- Barrel of an air cylinder that shuts an exhaust brake. Lengths are from the rear cap's shoulder.
- Two aluminium caps with 37.9 mm spigots and 40 mm shoulders close it; the shoulders are 109 mm apart. Each spigot has a groove 0.6 mm deeper than a 38 mm circle, with a 1.2 mm floor and 45 degree flanks, centred at 3.5 and 105.5 mm. The front cap's 35 mm spring pocket leaves a 0.9 mm wall under its groove.
- The piston's O-ring, 38.7 mm across in its groove before it is squeezed, needs a 38.0 mm bore and runs from about 11 to 65 mm. The rear cap's O-ring, also 38.7 mm in its groove, sits at 5.5 to 7.5 mm. Both go in from the rear.
- A bracket's surface lies 22.7 mm from the axis.
- Air up to 8 bar, so 0.9 kN on each cap; 500,000 strokes; road salt.
- 1,500 needed a year.

Pressure asks little of the wall: at 8 bar, 1 mm on a 38 mm bore carries 15 MPa. I use drawn 304 stainless tube, 40 mm outside, because it stands road salt without a coating that would spoil the running surface. It clears the bracket by 2.7 mm.

The tube is cut to 109 mm, so it butts on both shoulders. The bore is honed for the piston's O-ring. Each end opens to 39.1 mm over a 2 mm lead-in, wide enough to take the unsqueezed O-rings without cutting them.

A bead 0.6 mm deep is rolled into each cap's groove, 3.5 mm from the end. The two beads carry the 0.9 kN, so the caps need no threads or tie rods to hold them. The front bead is rolled while the tube is empty, on an expanding mandrel that goes in from the rear and backs the thin wall of the spring pocket, and the rear one closes the cylinder.

The part in CadQuery (millimetres):

```python
"""Tube. Its bore is honed; the front bead is rolled while the tube is empty, the rear one closes the cylinder.
Z runs forward from the rear cap's pivot, 26.5 mm behind its shoulder."""

import cadquery as cq

TUBE_D, CYL_BORE, TUBE_FROM, TUBE_TO, BEAD_AT, BEAD_W, BEAD_H = 40, 38, 26.5, 135.5, 3.5, 2.4, 0.6
LEAD_L, LEAD_H = 2, 0.55  # the bore's 15 degree lead-in for the O-rings


def turned(points):
    """The solid of a half section (radius, z) about Z."""
    return cq.Workplane("XZ").polyline(points).close().revolve(360, (0, 0, 0), (0, 1, 0))


def bead(r, d, z):
    """The bead that is rolled in from diameter d at length z, in a face of radius r."""
    floor, half = d / 2 - BEAD_H, BEAD_W / 2 - BEAD_H
    return [(r, z - half - r + floor), (floor, z - half), (floor, z + half), (r, z + half + r - floor)]


BEADS = TUBE_FROM + BEAD_AT, TUBE_TO - BEAD_AT
beads = BEADS

r, R = CYL_BORE / 2, TUBE_D / 2
inner, outer = [[point for z in beads for point in bead(x, 2 * x, z)] for x in (r, R)]

result = turned([(R, TUBE_FROM), *outer, (R, TUBE_TO), (r + LEAD_H, TUBE_TO), (r, TUBE_TO - LEAD_L), *inner[::-1], (r, TUBE_FROM + LEAD_L), (r + LEAD_H, TUBE_FROM)])
```
